- Job: carries one end of a swing's shaft under a fixed beam. Two a product, two a year.
- Datum: the shaft's axis, and the shaft's shoulder as plane 0, counted outward.
- Bearing: a 608 (8 × 22 × 7 mm), its inner ring against the shoulder, filling 0 to 7 mm. It must not move outward, as the two ends together locate the shaft.
- Shaft: 8 mm to 8 mm out, then 7.8 mm to its end at 12 mm. It turns freely.
- Beam: flat underside 18.5 mm above the axis, 3 mm thick, with two M4 clearance holes 15 mm either side of the axis and 6 mm out from plane 0.
- Room: swinging parts pass 1.8 mm inboard of plane 0; a sensor chip sits 14 mm outboard.
- Load: 27 N downward, swinging to and fro.
- Indoors, dry.

The bearing has to sit square to the shaft and at a set height under the beam, so seat and top face belong in one solid piece. I mill it from 6061 aluminium, 40 mm wide and 12 mm thick. That ends flush with the shaft and leaves 2 mm to the sensor chip.

The seat is bored 22 mm by 7 mm deep from the inboard face, with a 0.3 mm lead-in. Behind it the bore narrows to 18 mm. The 5 mm thick lip stops the outer ring moving outward and clears the 7.8 mm shaft end.

Two M4 threads, 9 mm deep, enter from the top at 30 mm spacing. They pass about 5 mm clear of the bearing seat. Below the bearing 5 mm of metal remains, ample for 27 N. The lower corners are rounded to 6 mm.

The model, in build123d:

```python
"""Bearing block. Origin on the shaft's axis in plane 0; y points up and z inboard, so what the brief counts outward is negative here."""

from functools import cache
from build123d import *

HANGING = (Align.CENTER, Align.CENTER, Align.MAX)
CORNER, LEAD_IN = 2, 0.3
M4 = 4
BEARING_OD = 22
BEARING_W = 7
BEAM_GAP = 18.5
BLOCK_W = 40
BLOCK_T = 12
BLOCK_DOWN = 16
BLOCK_BORE = 18
BLOCK_BOLTS = 30
BLOCK_THREAD = 9


def shape(points):
    """A polygon through the points, whichever way round they run."""
    if sum(a[0] * b[1] - a[1] * b[0] for a, b in zip(points, points[1:] + points[:1])) < 0:
        points = points[::-1]
    with BuildSketch() as outline:
        Polygon(*points, align=None)
    return outline.sketch


def span(xs, ys):
    return shape([(xs[0], ys[0]), (xs[1], ys[0]), (xs[1], ys[1]), (xs[0], ys[1])])


@cache
def make_bearing_block():
    with BuildPart() as block:
        with BuildSketch() as outline:
            add(span((-BLOCK_W / 2, BLOCK_W / 2), (-BLOCK_DOWN, BEAM_GAP)))
            fillet(outline.vertices().group_by(Axis.Y)[0], 3 * CORNER)
            Circle(BLOCK_BORE / 2, mode=Mode.SUBTRACT)
        extrude(amount=-BLOCK_T)
        Cylinder(BEARING_OD / 2, BEARING_W, align=HANGING, mode=Mode.SUBTRACT)  # seat of a 608
        chamfer(block.faces().sort_by(Axis.Z)[-1].inner_wires()[0].edges(), LEAD_IN)
        with Locations(*[Location((x, BEAM_GAP, -BLOCK_T / 2), (-90, 0, 0)) for x in (-BLOCK_BOLTS / 2, BLOCK_BOLTS / 2)]):
            Hole(M4 / 2, BLOCK_THREAD)
    return block.part


result = make_bearing_block()
```
